A robotic mower needs 60,000 of these front wheel bodies a year, two for each machine. All positions run inward from the wheel's outer face. The body grips a metal hub, a hexagon 17 mm across flats from 9 to 33 mm, whose last 2.5 mm is a flange 23 mm across. Outside, it carries a soft tyre with a bore of 202 mm, from 1 to 48 mm. A trim ring fills the tyre's first 3.5 mm and rests on the body's rim. A cover lands on it with five screw bosses at 22 mm, on a radius of 76 mm. The cover's five windows reach in to 11 mm. From behind, a drive nose 45 mm across reaches up to 33.5 mm. The wheel passes on 9 Nm at peak, 100 N of weight and 60 N sideways at the ground, 117 mm from the axle, in wet grass.

Torque enters at a small hub and leaves at a large rim, and side loads try to tilt the rim. PP-GF30 is stiff enough, stands water and lets a PP-based soft tyre bond to it. I mould it round the hub.

The boss grips the hexagon over 21.5 mm. At 9 Nm the flats press on the plastic with about 9 MPa. Nearly 3 mm of plastic surrounds the hexagon's corners.

A 3 mm web lies from 22 to 25 mm, close to the middle of the tyre, so weight hardly bends it. The 60 N at the ground tilt the wheel with 7 Nm. Ten gussets behind the web take this, deepening from 5 mm at the hub to 20 mm at the rim, clear of the drive nose. Five ribs stiffen the front.

The rim tapers both ways from the web's plane, where the mould parts. Five 3.4 mm holes take the cover's screws.

CAD program (build123d, mm):

```python
"""Wheel. Z is the axle and runs outward from the wheel's outer face, so positions inward of that face are negative."""

import math
from build123d import *

def sin(a):
    return math.sin(math.radians(a))


def cos(a):
    return math.cos(math.radians(a))


def tan(a):
    return math.tan(math.radians(a))


def polar(r, a, x=0, y=0):
    return (x + r * cos(a), y + r * sin(a))


def rect(x0, x1, y0, y1, r=0):
    return [(x0, y0, r), (x1, y0, r), (x1, y1, r), (x0, y1, r)]


def outline(corners, z=0, grow=0):
    """A closed wire through corners (x, y, radius), grown outward by grow."""
    spots = [Vector(c[0], c[1], z) for c in corners]
    turn = math.copysign(1, sum(a.cross(b).Z for a, b in zip(spots, spots[1:] + spots[:1])))
    bends = []
    for k, corner in enumerate(corners):
        u, v = (spots[k] - spots[k - 1]).normalized(), (spots[(k + 1) % len(spots)] - spots[k]).normalized()
        tip = spots[k] + Vector(u.Y + v.Y, -u.X - v.X) * (turn * grow / (1 + u.dot(v)))
        if len(corner) < 3 or not corner[2]:
            bends.append([tip])
            continue
        half = math.atan2(u.cross(v).Z, u.dot(v)) / 2
        room = min((spots[k] - spots[i]).length * (0.48 if len(corners[i]) > 2 and corners[i][2] else 0.9) for i in (k - 1, (k + 1) % len(spots)))
        r = max(min(corner[2], room / abs(math.tan(half))) + grow * turn * math.copysign(1, half), 0.3)
        leg = r * abs(math.tan(half))
        bends.append([tip - u * leg, tip + (v - u).normalized() * (r / math.cos(half) - r), tip + v * leg])
    edges = []
    for bend, after in zip(bends, bends[1:] + bends[:1]):
        if len(bend) == 3:
            edges.append(Edge.make_three_point_arc(*bend))
        edges.append(Edge.make_line(bend[-1], after[0]))
    return Wire(edges)


def tiers(corners, *levels, on=Plane.XY):
    """A drafted solid: the outline at each level (z, grow), joined by straight walls."""
    return Solid.make_loft([on * outline(corners, z, grow) for z, grow in levels], ruled=True)


def slab(corners, z0, z1, on=Plane.XY):
    return Solid.extrude(on * Face(outline(corners, z0)), on.z_dir * (z1 - z0))


def drafted(corners, z0, z1, grow=0, draft=1, on=Plane.XY):
    """A prism that is largest at z0 and narrows toward z1."""
    return tiers(corners, (z0, grow), (z1, grow - abs(z1 - z0) * tan(draft)), on=on)


def turned(profile, x=0, y=0, on=Plane.XY):
    """A solid of revolution about Z through (x, y); the profile's corners are (r, z, radius)."""
    return on * (Pos(x, y) * Solid.revolve(Plane.XZ * Face(outline(profile)), 360, Axis.Z))


def peg(x, y, d, z0, z1, draft=0.7, on=Plane.XY):
    """A boss or a cored hole: d across at z0, narrowing toward z1."""
    return turned([(0, z0), (d / 2, z0), (d / 2 - abs(z1 - z0) * tan(draft), z1), (0, z1)], x, y, on)


def rod(x, y, d, z0, z1, on=Plane.XY):
    return peg(x, y, d, z0, z1, 0, on)


def hexagon(flats, z0, z1):
    return slab([polar(flats / 2 / cos(30), 60 * k) for k in range(6)], z0, z1)


def ring_of(count, *solids, start=0):
    return [solid.rotate(Axis.Z, start + k * 360 / count) for k in range(count) for solid in solids]


def join(*solids):
    add(list(solids), clean=False)


def cut(*solids):
    add(list(solids), mode=Mode.SUBTRACT, clean=False)


def corners_of(part, hollow=True, least=6):
    """The edges at which the surface bends by least degrees or more, in an inside corner or in an outside one."""
    sides = {}
    for face in part.faces():
        for edge in face.edges():
            sides.setdefault(edge, []).append((face.normal_at(edge @ 0.5), edge % 0.5))
    return ShapeList(edge for edge, ((normal, way), *other) in sides.items() if other and normal.cross(way).dot(other[0][0]) * (1 if hollow else -1) > sin(least))


def upright(edge):
    return abs((edge % 0.5).Z) > 0.9


def lies_at(edge, *levels):
    return any(all(abs((edge @ t).Z - z) < 0.05 for t in (0, 0.5, 1)) for z in levels)


SIDE = Plane.XZ  # sketches (x, z); its third axis runs to the right, -Y
WALL = 3
FILLET = WALL / 2  # in the inside corners of the mouldings
SMALL_CLEAR = 3.4
RIM_R = 101
TYRE_Z = (-48, -1)
WEB_Z = -22
HUB_Z = (-33, -9)
HUB_OUTSIDE, HUB_FLANGE, HUB_BOSS_R = 17, (23, 2.5), 12.8  # the steel hub that the wheel is moulded round
COVER_SCREWS = [polar(76, -72 + 72 * k) for k in range(5)]
POCKET_Z = -11  # inner end of the cover's windows; the front ribs stop short of it


def rim_band(grow=0):
    low, top = TYRE_Z
    return [(RIM_R + grow - 0.4, low), (RIM_R + grow, WEB_Z - 1.5), (RIM_R + grow - 0.4, top - 3.5)]


low, top = TYRE_Z
r, foot = HUB_BOSS_R, HUB_Z[0] + HUB_FLANGE[1]
rib, gusset = rect(r - 1, RIM_R - 2.5, -1.2, 1.2), [(5, WEB_Z), (5, HUB_Z[0] + 3), (30, HUB_Z[0] + 3), (RIM_R, low + 2), (RIM_R, WEB_Z)]
with BuildPart() as wheel:
    join(turned([(0, foot), (r - 0.1, foot), (r, WEB_Z - 3), (RIM_R - 3.6, WEB_Z - 3), (RIM_R - 3.2, low), *rim_band(), (RIM_R - 3.2, top - 3.5),
                 (RIM_R - 3.6, WEB_Z), (r, WEB_Z), (r - 0.2, HUB_Z[1]), (0, HUB_Z[1])]))
    join(*ring_of(5, drafted(rib, WEB_Z - 1, POCKET_Z - 1.5), start=36), *ring_of(10, drafted(rib, WEB_Z - 2, low, 0.1, 0.6) & slab(gusset, -5, 5, SIDE), start=18))
    fillet([edge for edge in corners_of(wheel.part) if upright(edge) or lies_at(edge, WEB_Z, WEB_Z - WALL)], FILLET)
    cut(hexagon(HUB_OUTSIDE, HUB_Z[0], HUB_Z[1] + 1), *(rod(x, y, SMALL_CLEAR, WEB_Z - 5, WEB_Z + 1) for x, y in COVER_SCREWS))

result = wheel.part
```
